Cover for an oil-filled spur gear case on a robot. Datum: the output axis at the joint face; (left, up), heights outward, in mm.

- Case outline: a taut line round circles of radius 148 at (0, 0), 105 at (165, 145), and 55 at (345, 120) and (345, -35). Along it, 11 mm inside, are twelve M8 threads and two 8 mm dowel holes.
- Two shafts end in the cover, at (111.1, 74.9) and (215.7, 56.5), in roller bearings 25x52x15 at heights 33 to 48. Peak radial loads: 18 and 7 kN.
- On the first shaft a wheel of 181 mm diameter reaches height 31, on the second a 42 mm pinion reaches height 32, and on the datum axis a 218 mm wheel reaches height 7.
- A 70 mm sleeve turns on the datum axis and passes out through a seal 70x90x10. Outside, a 200 mm cap with four M6 screws on a 178 mm circle covers it.
- Oil to 80 °C, with filling and draining.
- 1,500 a year.

The gears mesh well only if the cover's bearing seats line up with those in the case. Its dowel holes and both seats are therefore bored in one set-up, from its joint face. One dowel has a round hole and the other a slot that points at it, so pitch error can't force the cover sideways.

A356, sand-cast, keeps this large piece light. Walls and roof are 12 mm thick, about 7 where they meet in the rounded edge, 6 over the bearings and 4.5 beside the recesses of the screw heads, and two bosses hang from the roof for the bearings. At 80 °C aluminium outgrows a 52 mm steel ring by 11e-6 × 52 × 60 = 0.034 mm, so the seats are bored 0.04 mm tight. The larger load presses with 18,000 / (52 × 15) = 23 MPa.

The M8 heads sit in recesses that open to the edge, with 25 mm of metal under them. Round the sleeve a raised round face, 60 mm above the joint, takes the seal and the cap. Two M16x1.5 plugs, at 195 and -40 up, serve the oil. The room reaches down to -136, so with the joint face upright the lower plug leaves nearly 90 mm of oil standing. To drain the case, turn the arm until the cover faces down: both plugs then open at the bottom, and the case's own filler, on top, lets air in.

CAD program (FreeCAD, mm):

```python
"""Cover of the gear case, which the code calls axis 4. The brief's datum lies at (-218, 0, 200): y is left, z is up, and heights run toward -x."""

import math
import FreeCAD as App
import Part
from FreeCAD import Vector

ELBOW_RISE = 200
STOCK, DRAFT, LEAD = 3, 1.5, 1  # machining stock on castings, their draft in degrees, lead-in chamfer of seats
DOWEL = (8, 20)  # diameter, length; half of it stands in each piece
DOWEL_SLOT = 2  # a dowel that only clocks a gear cover or a reducer stands in a slot this much longer than wide, which points at the other dowel or the spigot, so that pitch error goes free
STAGES = [(4, 53, 14), (2.5, 71, 14)]  # module, wheel, pinion
SPLIT, COVER_BEARINGS, COVER_TOP = 38, 71, 94
BEARING_BOSS = 70
GEAR_BEARING = (25, 52, 15)
WARM = 0.04
TRAIN_ANGLES = (34, -10)
CASE_FLOOR = -180
CASE = [(0, 200, 148), (165, 345, 105), (345, 320, 55), (345, 165, 55)]
SLEEVE_SEAL = (70, 90, 10)
REAR_CAP = (200, 70)
FRONT, REAR = Vector(1, 0, 0), Vector(-1, 0, 0)


def polar(radius, angle, about=(0, 0)):
    return about[0] + radius * math.cos(math.radians(angle)), about[1] + radius * math.sin(math.radians(angle))


def outline(level, corners, grow=0):
    """The taut line round circles (y, z, r), anticlockwise, at x = level."""
    mid = [sum(c[k] for c in corners) / len(corners) for k in (0, 1)]
    corners = sorted(corners, key=lambda c: math.atan2(c[1] - mid[1], c[0] - mid[0]))
    following = corners[1:] + corners[:1]
    leave = [math.degrees(math.atan2(b[1] - a[1], b[0] - a[0]) - math.acos((a[2] - b[2]) / math.dist(a[:2], b[:2])))
             for a, b in zip(corners, following)]
    edges = []
    for k, (c, c2) in enumerate(zip(corners, following)):
        a = leave[k - 1]
        b = a + (leave[k] - a) % 360
        start, middle, end = [Vector(level, *polar(c[2] + grow, t, c[:2])) for t in (a, (a + b) / 2, b)]
        edges.append(Part.Arc(start, middle, end).toShape())
        edges.append(Part.LineSegment(end, Vector(level, *polar(c2[2] + grow, b, c2[:2]))).toShape())
    return Part.Wire(edges)


def along(corners, inset, count, start=0.0):
    """Points evenly spread along an outline, inset from it."""
    edges = outline(0, corners, -inset).Edges
    total = sum(e.Length for e in edges)
    points = []
    for k in range(count):
        s = total * (start + k) / count
        for e in edges:
            if s <= e.Length:
                break
            s -= e.Length
        p = e.valueAt(e.getParameterByLength(s))
        points.append((round(p.y), round(p.z)))
    return points


def slab(level, corners, high, edge=0, grow=0, draft=DRAFT):
    """An outline raised from a level toward -x, drafted, with its far edge rounded."""
    far = level - high
    shrink = high * math.tan(math.radians(draft))
    solid = Part.makeLoft([outline(level, corners, grow), outline(far, corners, grow - shrink)], True, True)
    if edge:
        solid = solid.makeFillet(edge, [e for e in solid.Edges if abs(e.CenterOfMass.x - far) < 0.001])
    return solid


def seat(place, way, d, depth):
    """A fitting bore with its lead-in chamfer."""
    return [Part.makeCylinder(d / 2, depth, place, way),
            Part.makeCone(d / 2 + LEAD + 0.1, d / 2, LEAD + 0.1, place - way * 0.1, way)]


def lobes(corners, screws, radius):
    """For each screw, an outline round it that opens toward a cover's edge."""
    edge = outline(0, corners)
    result = []
    for y, z in screws:
        p = Vector(0, y, z)
        near = edge.distToShape(Part.Vertex(p))[1][0][0]
        q = near * 2.5 - p * 1.5
        result.append([(y, z, radius), (round(q.y, 1), round(q.z, 1), radius + 3)])
    return result


# Centres of the two intermediate shafts
shafts = []
centre = (0, ELBOW_RISE)
for (module, wheel, pinion), angle in zip(STAGES, TRAIN_ANGLES):
    centre = polar(module * (wheel + pinion) / 2, angle, centre)
    shafts.append(centre)

CASE_SCREWS = along(CASE, 11, 12, 0.3)
CASE_DOWELS = along(CASE, 11, 2, 0.8 / 6)
TUBE_AXIS = (0, ELBOW_RISE)
OIL_GEARS = [(165, 395), (300, 160)]
CAP_SCREWS, COVER_GRIP, END_FLOAT = (REAR_CAP[0] - 22, 4), 25, 0.4
cap_points = [polar(CAP_SCREWS[0] / 2, 45 + 90 * k, TUBE_AXIS) for k in range(CAP_SCREWS[1])]
joint = CASE_FLOOR - SPLIT

# Skin, with recesses for screw heads
skin = slab(joint + STOCK, CASE, COVER_TOP - SPLIT + STOCK, 30)
for lobe in lobes(CASE, CASE_SCREWS, 8.5):
    skin = skin.cut(slab(joint - COVER_GRIP - 1.5, lobe, COVER_TOP - SPLIT - COVER_GRIP + 5, draft=-3))
pad_r, pad_high = REAR_CAP[0] / 2 + 2, 14 + STOCK
pad = Part.makeCone(pad_r, pad_r - pad_high * math.tan(math.radians(DRAFT)), pad_high,
                    Vector(CASE_FLOOR - COVER_TOP + 10, *TUBE_AXIS), REAR)
skin = skin.fuse(pad).removeSplitter()

# The oil room inside the cover, less the bosses of the screws and dowels
high = COVER_TOP - SPLIT - 9
room = slab(joint + STOCK, CASE, high, 6, grow=-12)
for p in CASE_SCREWS + CASE_DOWELS:
    room = room.cut(Part.makeCone(12, 12 + high / 24, high + 2, Vector(joint + STOCK + 1, *p), REAR))
for p in shafts:
    room = room.cut(Part.makeCone(BEARING_BOSS / 2 + 2, BEARING_BOSS / 2 + 4, COVER_TOP - COVER_BEARINGS + STOCK,
                                  Vector(CASE_FLOOR - COVER_BEARINGS + STOCK, *p), REAR))
for p in cap_points:
    room = room.cut(Part.makeCone(8, 9, 12, Vector(CASE_FLOOR - COVER_TOP + 20, *p), REAR))
room = room.fuse(Part.makeCone(40, 38.5, 55, Vector(CASE_FLOOR - 60, *TUBE_AXIS), REAR))

casting = skin.cut(room)

# joint face
work = [Part.makeBox(STOCK + 1, 570, 420, Vector(joint, -160, 40))]

# dowel
slot, hole = CASE_DOWELS
d = DOWEL[0]
work += [Part.makeCylinder(d / 2, 14, Vector(joint, *hole), REAR),
         Part.makeCone(d / 2, 0, 0.3 * d, Vector(joint - 14, *hole), REAR)]

# dowel slot
angle = math.degrees(math.atan2(hole[1] - slot[1], hole[0] - slot[0]))
ends = [(*polar(way * DOWEL_SLOT / 2, angle, slot), d / 2) for way in (-1, 1)]
deep = DOWEL[1] / 2 + 2
work.append(Part.Face(outline(joint - deep, ends)).extrude(FRONT * (deep + 1)))

for p in shafts:
    boss = Vector(CASE_FLOOR - COVER_BEARINGS, *p)
    # bearing boss
    work.append(Part.makeCylinder(BEARING_BOSS / 2 + 4, STOCK + 1, boss, FRONT))
    # gear bearing seat
    work += seat(boss, REAR, GEAR_BEARING[1] - WARM, GEAR_BEARING[2] + END_FLOAT)
    # relief under the inner ring
    work.append(Part.makeCylinder(21, 2, boss + REAR * GEAR_BEARING[2], REAR))

# screws
for p in CASE_SCREWS:
    head = Vector(joint - COVER_GRIP, *p)
    work += [Part.makeCylinder(7.5, 2.2, head, REAR), Part.makeCylinder(4.5, COVER_GRIP + 1, head, FRONT)]

# oil plugs, M16x1.5
for p in OIL_GEARS:
    plug = Vector(CASE_FLOOR - COVER_TOP + 2, *p)
    work += [Part.makeCylinder(12.5, 2.2, plug, REAR), Part.makeCylinder(8, 14, plug, FRONT)]

# cap face
cap_x = CASE_FLOOR - COVER_TOP - 4
cap = Vector(cap_x, *TUBE_AXIS)
work.append(Part.makeCylinder(REAR_CAP[0] / 2 + 4, STOCK + 1, cap, REAR))

# sleeve seal seat
work += seat(cap, FRONT, *SLEEVE_SEAL[1:])

# cap threads
for p in cap_points:
    work += [Part.makeCylinder(3, 12, Vector(cap_x, *p), FRONT),
             Part.makeCylinder(2.5, 15, Vector(cap_x, *p), FRONT),
             Part.makeCone(2.5, 0, 1.5, Vector(cap_x + 15, *p), FRONT)]

cover = casting
for feature in work:
    cover = cover.cut(feature)

result = cover.removeSplitter()
Part.show(result)
```
